A rack tray slides on two ball-bearing slides that sit lower and further in than its side walls. Design the member that joins tray and slide, one each side, 4,000 a year; one part for both hands.

Datum: the lower outer edge of the tray's wall, at the middle of the member's length; y along the tray, z up, in mm. The wall has 3.2 holes at y ±92, ±184 and ±276, z 8.5. Outside the wall 6 mm is free.

The slide's inner member has its mounting face 14.1 inboard, facing the tray's middle, with 4.1 holes at y ±96 and ±256, z -23. The slide's fixed member reaches up to z -5.4 and must pass clear. Below, there is room to z -43.

Each side carries 140 N of weight. With the tray pulled out and pushed from the side, 300 N acts along the slide.

The wall and the slide's face are 14 mm apart sideways, so the section is a Z: a leg up the wall, a step inwards and a web down the slide. The tray's edge lies on the step, so the weight does not hang on the rivets. The 300 N lengthwise puts 300 / (6 x 7.07) = 7 MPa on six 3 mm rivets.

I use S235, 2 mm thick. The outer leg then uses 2 of the 6 mm, with room for the rivet heads, and the step's underside stays 3.4 mm above the slide's fixed member. The leg is 19 mm high and the web reaches 33 mm down, which covers the slide's holes with 10 mm to spare. The length of 572 mm takes in the outermost rivets.

The holes are symmetric about the middle, so the part turned end for end is the other hand. It is laser cut, bent twice and powder coated with the holes masked.

The model, in CadQuery:

```python
"""Runner. Right runner, from the pan's lower edge, which lies on its step; turned round it is the left one."""

import cadquery as cq

SIDES = (-1, 1)


def both_sides(*offsets):
    return sorted({side * offset for side in SIDES for offset in offsets})


SHEET, THICK = 1.5, 2
RIVET_HOLE, EDGE_R = 3.2, 2
PAN_W = 438
PAN_Z = 47
WALL_X = PAN_W / 2
FLOOR_Z = PAN_Z + SHEET
SLIDE_T = 9.6
SLIDE_X = 214.5
SLIDE_Z = 24
SLIDE_HOLE = 4.1
RUNNER_L = 572
RUNNER_UP = 19
RUNNER_DOWN = 33
RUNNER_PITCH, RUNNER_RIVET_Z = 92, FLOOR_Z + 7
RUNNER_RIVET_YS = both_sides(*[i * RUNNER_PITCH for i in (1, 2, 3)])
INNER_RIVET_YS = both_sides(96, 256)


def bends(*corners):
    """Selector of the lengthwise edges at the given (x, z) corners of the section."""
    first, second = [cq.selectors.NearestToPointSelector((x, 0, z)) for x, z in corners]
    return first + second


mid = THICK / 2
web = SLIDE_X - SLIDE_T - WALL_X - mid
runner = (
    cq.Workplane("XZ")
    .polyline([
        (0, RUNNER_UP),
        (THICK, RUNNER_UP),
        (THICK, -THICK),
        (web + mid, -THICK),
        (web + mid, -RUNNER_DOWN),
        (web - mid, -RUNNER_DOWN),
        (web - mid, 0),
        (0, 0),
    ])
    .close()
    .extrude(RUNNER_L / 2, both=True)
    .edges(bends((0, 0), (web + mid, -THICK)))
    .fillet(THICK)
    .edges(bends((THICK, -THICK), (web - mid, 0)))
    .fillet(2 * THICK)
    .edges("|X")
    .edges("<Z or >Z")
    .fillet(EDGE_R)
)
runner = (
    runner.copyWorkplane(cq.Workplane("YZ", origin=(THICK, 0, 0)))
    .pushPoints([(y, RUNNER_RIVET_Z - PAN_Z) for y in RUNNER_RIVET_YS])
    .hole(RIVET_HOLE)
    .pushPoints([(y, SLIDE_Z - PAN_Z) for y in INNER_RIVET_YS])
    .hole(SLIDE_HOLE)
)

result = runner
```
